- Holds a roller against the back of a toothed belt, to take up its slack.
- Datum: outer face of a 3.4 mm steel upright; x from its centre line, y from the telescope's tilt axis.
- Belt: 9 mm wide, its middle 35.7 mm off the upright.
- Roller: a 7 mm wide bearing on a post with a 5.7 mm shoulder, at x = -26, y = -302. An M5 × 25 screw goes through washer, bearing and post, 13.7 mm in all.
- Upright: two slots for M5 × 16 screws from the inner side, at x = -38, y = -288 and -316, 5.5 mm wide and 6 mm between end centres, which gives ±3.25 mm of travel along x.
- Cover wall at x = -50.5.
- Load: under 20 N.
- Sheltered, damp. One per year.

The block is a spacer with three threads. Its height follows from the belt: 35.7 - 5.7 - 3.5 = 26.5 mm puts the roller on the belt's middle. The load is tiny, so stiffness comes free with a solid piece. Aluminium bar is sawn, faced to height, then drilled and tapped in one set-up.

All three M5 threads run right through, so they can be cut from one side. The two mounting threads are 28 mm apart, which keeps the block from turning once the screws are tight. While they are loose it can turn, since both slots run along x, so it is held square to the upright as they are tightened. The roller's thread sits 12 mm nearer the belt, and the screws from both sides never meet.

A plan of 30 × 45 mm leaves 9 mm from the mounting threads' centres to the side. Its outer face stands at x = -47, so even at the end of its travel it misses the cover by 0.25 mm, as long as it stands square: there, a skew of 0.8 mm between the two screws brings its corner against the cover.

The part in OpenSCAD (millimetres):

```openscad
// Idler block. The origin is the middle of its foot, at x = -32, y = -302 on the upright; z points away from the upright.

$fn = 96;
eps = 0.01;

ROLLER_W = 7;
SADDLE_T = 14;
SADDLE_V = 2.2;
POST_SHOULDER = SADDLE_V + (SADDLE_T - ROLLER_W) / 2;
WHEEL_V = SADDLE_V + SADDLE_T;
PINION_V = WHEEL_V + 0.5;
PINION_FACE = 9;
CLUTCH_T = 2;
LINING_T = 1;
CLUTCH_V = PINION_V + PINION_FACE;
PULLEY_W = 14;
PULLEY_V = CLUTCH_V + CLUTCH_T + LINING_T;
BELT_V = PULLEY_V + PULLEY_W / 2;
IDLER_AT = [-26, -302];
IDLER_SCREWS = [[-38, -288], [-38, -316]];
IDLER_BLOCK = [30, 45, BELT_V - POST_SHOULDER - ROLLER_W / 2];
IDLER_BLOCK_X = -32;

// Through holes along z.
module holes(points, d, h) {
    for (p = points)
        translate([p[0], p[1], -eps])
            cylinder(d = d, h = h + 2 * eps);
}

difference() {
    translate([-IDLER_BLOCK[0] / 2, -IDLER_BLOCK[1] / 2, 0])
        cube(IDLER_BLOCK);
    translate([-IDLER_BLOCK_X, -IDLER_AT[1], 0])
        holes(concat([IDLER_AT], IDLER_SCREWS), 5, IDLER_BLOCK[2]);
}
```
